Requirements for the stub axle of a buggy's four driven wheels, of which the front two steer. All lengths run outward from the kingpin axis.

- A half shaft drives it through a 6 mm ball, centred at 0, with a 2 × 11 mm cross pin. Its neck behind the ball is 2.6 mm thick. Lock and bump together bend this joint 35°.
- Two 5 × 10 × 4 mm ball bearings sit at 5 to 9 and 10 to 14 mm.
- The hub leaves an 11.8 mm bore round the joint, up to 5 mm.
- A 12 mm hexagon drive with a 5.1 mm bore lies at 14.2 to 19 mm, turned by a 2 × 10 mm pin at 15.4.
- The wheel's 2 mm web follows, with a 4.3 mm hole, then an M4 lock nut 5 mm high.
- The torque is 0.7 N·m at worst. The wheel load is 18 N, in the plane at 10 mm. In a skid as much again acts sideways, at the tyre's radius of 45 mm.
- 20 pieces a year.

Joint, bearing seats and thread have to run true to each other, so they are one piece of free-cutting steel, turned, then slotted and cross-drilled.

The cup is 11 mm across, which covers the pin's length and leaves 0.4 mm a side in the hub. Its mouth flares at 36°, one degree more than the joint bends. The slots are 2.2 mm wide and deeper at the outside, where the pin's ends swing furthest.

Before the first bearing the cup steps down to 6.4 mm, so its shoulder touches the inner ring only. The stem is then 5 mm through both bearings and most of the hexagon drive. The wheel load acts between the bearings. A skid bends the stem with 18 N × 45 mm, and at the pin the wheel load adds 18 N × 5.4 mm. That is 74 MPa in the full section and at most 907 / 3.9 = 233 MPa across the pin's hole, and it puts about 170 N on a bearing for a moment.

The pin's hole is the weak section in torsion: 705 / 16.2 = 44 MPa. The M4 end runs to 27 mm, 1 mm past the nut, so the nut's locking ring is fully engaged.

The part in CadQuery (millimetres):

```python
"""Wheel axle."""

from math import radians, tan
import cadquery as cq

LEAD = 0.3
CUP_D, CUP_BORE, CUP_MOUTH, CUP_FLOOR, CUP_SLOT = 11, 6.2, 3.8, 3.1, 2.2  # mouth and floor from the ball's centre
CUP_THROAT, CUP_BEND, CUP_NOTCH = 2, 36, (2.6, 4.1)  # bent so far, the neck clears the flare and both ends of the pin stay in their slots
HUB_BEARINGS, HEX_AT, AXLE_PIN_AT, AXLE_END = (5, 10), (14.2, 19), 15.4, 27  # outward from the kingpin


def turned(profile):
    """Revolves (radius, z) corners about z."""
    return cq.Workplane("XZ").polyline(profile).close().revolve(360, (0, 0, 0), (0, 1, 0))


def closed(profile):
    return [(0, profile[0][1]), *profile, (0, profile[-1][1])]


AXLE_PROFILE = [(CUP_D / 2, -CUP_MOUTH), (CUP_D / 2, HUB_BEARINGS[0] - LEAD), (3.2, HUB_BEARINGS[0] - LEAD), (3.2, HUB_BEARINGS[0]), (2.5, HUB_BEARINGS[0]),
                (2.5, HEX_AT[1] - 0.8), (2, HEX_AT[1] - LEAD), (2, AXLE_END - 0.5), (1.5, AXLE_END)]
BALL_SOCKET = [(CUP_BORE / 2 + (CUP_MOUTH - CUP_THROAT) * tan(radians(CUP_BEND)), -CUP_MOUTH), (CUP_BORE / 2, -CUP_THROAT), (CUP_BORE / 2, CUP_FLOOR)]


def slotted_cup(profile, socket):
    slot = (
        cq.Workplane("XY", origin=(0, 0, -CUP_MOUTH))
        .rect(CUP_D + 1, CUP_SLOT)
        .extrude(CUP_MOUTH + socket[-1][1])
    )
    notch_x = (CUP_NOTCH[0] + CUP_D) / 2
    notches = (
        cq.Workplane("XY")
        .pushPoints([(notch_x, 0), (-notch_x, 0)])
        .slot2D(CUP_D - CUP_NOTCH[0] + CUP_SLOT, CUP_SLOT)
        .extrude(CUP_NOTCH[1])
    )
    return turned(closed(profile)).cut(turned(closed(socket))).cut(slot).cut(notches)


pin_hole = cq.Workplane("YZ").center(0, AXLE_PIN_AT).circle(2 / 2).extrude(CUP_D, both=True)
axle = slotted_cup(AXLE_PROFILE, BALL_SOCKET).cut(pin_hole)

result = axle
```
